Your piece is the front frame of a toy robot's face. It shows the lit display and closes the head. Datum: middle of the face, x sideways, z up, y backward from the front.

The head's two shells end at y 5 in the middle and y 5.4 at the sides, where their rim reaches about x ±34 and z from -29 to 25. Behind the frame come a tinted pane, 67.8 × 36.2 mm overall and 1.2 mm thick, then a 0.25 mm film. They must be held flat against the light box, whose front is at y 3.3. The box's flange has its front face at y 12.5 and 2.4 mm holes at (x, z) = (0, 19.6) and (0, -23). The shells grip the light box, and it alone holds your piece.

Children handle it. 50,000 a year.

The frame is held only through the light box, so its fixing points are set by the two holes in that flange. Two posts, 4.2 mm thick, reach back to y 12.5 and take 2.2 mm screws from behind. No screw shows in front. To keep the posts from showing too, their holes run on to y -1 at the brow and y -2 at the chin, where the skin ahead of them is about 2 mm thick. Holes that ended at y 2 would leave the posts solid for 5 mm at the brow and 6.7 mm at the chin, and the skin would sink over them.

It is injection moulded in ABS with 1.8 mm walls. Core and cavity meet in the window's opening, so the opening needs no trimming.

The opening is about 66 × 34 mm. Behind it a seat, 1 mm larger all round, begins at y 1.8. Pane and film together are 1.45 mm thick and end at y 3.25, just ahead of the light box, which keeps them in place without glue. A raised rim round the seat stops them sliding sideways.

The back edge ends at y 5 against the shells, with a seam that opens to 0.4 mm at the sides. The cheeks' sides stand at x ±35.9 at the back. Their walls begin at ±34.1, overlap the shells' rim at ±34.3 by 0.2 mm and still let the pane in. Cheeks that stood 1.3 mm further out would miss the rim by 1.1 mm, and leave a slit about 18 mm high into the head on each side. Cheeks, brow, jaw and chin are faceted blocks with draft toward the front, and four imitation screw heads decorate them.

The part in build123d (millimetres):

```python
"""Bezel."""

import math
from functools import cache
from build123d import *

FRONT = Plane.XZ
AHEAD = (0, -1, 0)
STANDING = (Align.CENTER, Align.CENTER, Align.MIN)
WALL = 1.8
DRAFT = 1.5  # outer faces
RIB_DRAFT = 0.6  # ribs, bosses and bores
RELIEF = 0.6  # height of raised panels
GROOVE = 0.4  # depth of panel lines
SCREW_PILOT = 2.1
SMALL_PILOT = 1.7
RIVET_D = 3.8  # imitation screw heads
BEZEL_DEPTH = 5
BEZEL_BLOCKS = (
    ((22, 0, 23.4), (29.5, 0, 21), (33.5, 0, 12), (33.5, 0, -17.5), (18, 0, -29), (22.3, 5, 24.8), (30, 5, 22.2), (34.8, 5, 12.5), (34.8, 5, -17.5), (18.5, 5, -29.8)),  # frame
    ((30.7, -0.6, 13), (34.7, -0.6, 10.5), (34.7, -0.6, -7), (30.7, -0.6, -10), (31.7, 5, 14), (35.9, 5, 11), (35.9, 5, -7.6), (31.7, 5, -11), (35.8, 3, 10.9), (35.8, 3, -7.5)),  # cheeks: their walls overlap the shells' rim, and let the pane in
    ((11, -3, 22), (10, -3, 15), (14, 1, 23), (14, 1, 14)),  # brow
    ((20, -1.2, 23.6), (19, -1.2, 19.8), (22, 0.5, 23.9), (22, 5, 25.4), (22, 1, 18.6)),  # crown
    ((31, 0, -19), (16, -5, -28.4), (17.5, 1, -29), (31.5, 1, -18.5)),  # jaw
    ((10.3, -1.5, -17.6), (9.7, -7.6, -28), (13, 1, -17), (12.5, -3, -28.8), (13, 1, -29)),  # chin
)
WINDOW = ((9, 16), (16, 13.4), (29, 13.6), (29.3, 9.3), (33, 7), (33, -5), (29, -8.6), (27.5, -16), (21, -18.4), (12.5, -18.4), (11, -16.8))
PANE_T, FILM_T = 1.2, 0.25
GLAZING = WALL + PANE_T + FILM_T  # the back of the film
FACE_RIVETS = ((27, 16.8), (25.5, -20.4))
FACE_SCREWS = ((0, 19.6), (0, -23))
BAFFLE_Y = 14


def both(points):
    """The points and their mirror images across the middle."""
    return (*points, *((-p[0], *p[1:]) for p in reversed(points)))


def rect(u0, u1, v0, v1):
    return ((u0, v0), (u1, v0), (u1, v1), (u0, v1))


def stroke(a, b, width):
    """The outline of a straight line from a to b."""
    across = (Vector(b) - Vector(a)).normalized().rotate(Axis.Z, 90) * width / 2
    return tuple(tuple(p)[:2] for p in (Vector(a) - across, Vector(b) - across, Vector(b) + across, Vector(a) + across))


def shrunk(outline, by):
    """The outline with every side moved in."""
    points = [Vector(p) for p in outline]
    turn = math.copysign(90, sum(a.cross(b).Z for a, b in zip(points, points[1:] + points[:1])))
    inward = [(b - a).normalized().rotate(Axis.Z, turn) for a, b in zip(points, points[1:] + points[:1])]
    return [tuple(p + (m + n) * by / (1 + m.dot(n)))[:2] for p, m, n in zip(points, inward[-1:] + inward, inward)]


def slope(length, draft):
    return abs(length) * math.tan(math.radians(draft))


def prism(plane, start, end, outline, draft=0):
    """An outline extruded from one offset of the plane to another; draft narrows it toward the end."""
    with BuildPart() as feature:
        with BuildSketch(plane.offset(start)):
            Polygon(*outline, align=None)
        if draft:
            with BuildSketch(plane.offset(end)):
                Polygon(*shrunk(outline, slope(end - start, draft)), align=None)
            loft(ruled=True)
        else:
            extrude(amount=end - start, dir=plane.z_dir)
    return feature.solid()


def peg(plane, start, end, at, d, draft=0):
    """A round post or hole from one offset of the plane to another; draft narrows it toward the end."""
    foot = Plane(plane.from_local_coords((*at, start)), plane.x_dir, plane.z_dir * math.copysign(1, end - start))
    with BuildPart() as feature:
        with Locations(foot):
            if draft:
                Cone(d / 2, d / 2 - slope(end - start, draft), abs(end - start), align=STANDING)
            else:
                Cylinder(d / 2, abs(end - start), align=STANDING)
    return feature.solid()


def pilot(plane, mouth, end, at, d=SCREW_PILOT):
    """The hole that a screw cuts its thread in."""
    return peg(plane, mouth, end, at, d, RIB_DRAFT)


def fused(solids):
    first, *rest = solids
    return first.fuse(*rest).clean() if rest else first


@cache
def facet_planes(corners, pull, mirrored):
    """The facets over a block's corners, each with draft along the pull; its back reaches into what it stands on."""
    pull, normals, lean = Vector(pull), [], math.radians(DRAFT)
    corners = both(corners) if mirrored else corners
    with BuildPart() as hull:
        ConvexPolyhedron(corners)
    for face in sorted(hull.faces(), key=lambda f: (-round(f.area, 2), round(f.center().Y, 2), round(f.center().Z, 2))):
        n = face.normal_at()
        if mirrored:
            n = Vector(abs(n.X) * (abs(n.X) > 0.04), n.Y, n.Z).normalized()
        if -0.6 < n.dot(pull) < math.sin(lean):
            n = (n - pull * n.dot(pull)).normalized() * math.cos(lean) + pull * math.sin(lean)
        if all(n.get_angle(m) > 7 for m in normals):
            normals.append(n)
    normals += [Vector(-n.X, n.Y, n.Z) for n in normals if mirrored and n.X]
    return [(n, max(n.dot(Vector(c)) for c in corners) + 2 * WALL * (n.dot(pull) <= -0.6)) for n in normals]


def facets(corners, pull, inset=0, mirrored=False):
    """A faceted block: a blank with one cut for each facet, all moved in by inset."""
    block = Solid.make_box(800, 800, 800, Plane((-400, -400, -400)))
    for normal, distance in facet_planes(corners, pull, mirrored):
        block = block.split(Plane(normal * (distance - inset), z_dir=normal), Keep.BOTTOM)
    return block


def raised(body, outlines, height=RELIEF):
    """Panels that stand on a shell's skin where the given prisms pass through it."""
    return list(Compound(Compound(fused(outlines).solids()).intersect(body(-height)).solids()).cut(body(WALL / 2)).solids())


def sunk(body, outlines, depth=GROOVE):
    """Cutters for lines and recesses in a shell's skin."""
    return list(Compound(fused(outlines).solids()).cut(body(depth)).solids())


def crosses(plane, start, end, places):
    """The slots of imitation screw heads."""
    return [fused([prism(plane, start, end, stroke((u - 0.85, v - way), (u + 0.85, v + way), 0.6)) for way in (-0.85, 0.85)]) for u, v in places]


@cache
def bezel_body(inset=0):
    return fused([facets(block, AHEAD, inset, True) for block in BEZEL_BLOCKS])


rivets = both(FACE_RIVETS)
with BuildPart() as bezel:
    add(bezel_body())
    add(bezel_body(WALL), mode=Mode.SUBTRACT)
    split(bisect_by=FRONT.offset(-BEZEL_DEPTH), keep=Keep.TOP)
    add([peg(FRONT, 1.5 - BAFFLE_Y, 8, at, 4.2, -RIB_DRAFT) & bezel_body(WALL / 2).fuse(prism(FRONT, -2, -20, rect(-9, 9, -30, 30))) for at in FACE_SCREWS])
    add(prism(FRONT, -GLAZING, 6, shrunk(both(WINDOW), -2.2), -1) & bezel_body(WALL / 2))
    add(prism(FRONT, -WALL, -GLAZING, shrunk(both(WINDOW), -1)), mode=Mode.SUBTRACT)  # seat of the window
    add(raised(bezel_body, [peg(FRONT, -1, 8, at, RIVET_D - 0.4) for at in rivets]))
    add(sunk(bezel_body, crosses(FRONT, -1, 8, rivets), -0.2), mode=Mode.SUBTRACT)
    add(prism(FRONT, -WALL - 1, 10, both(WINDOW), -DRAFT), mode=Mode.SUBTRACT)
    add([pilot(FRONT, 1.5 - BAFFLE_Y, end, at, SMALL_PILOT) for at, end in zip(FACE_SCREWS, (1, 2))], mode=Mode.SUBTRACT)  # up to the skin, which would sink over solid posts

result = bezel.part
```
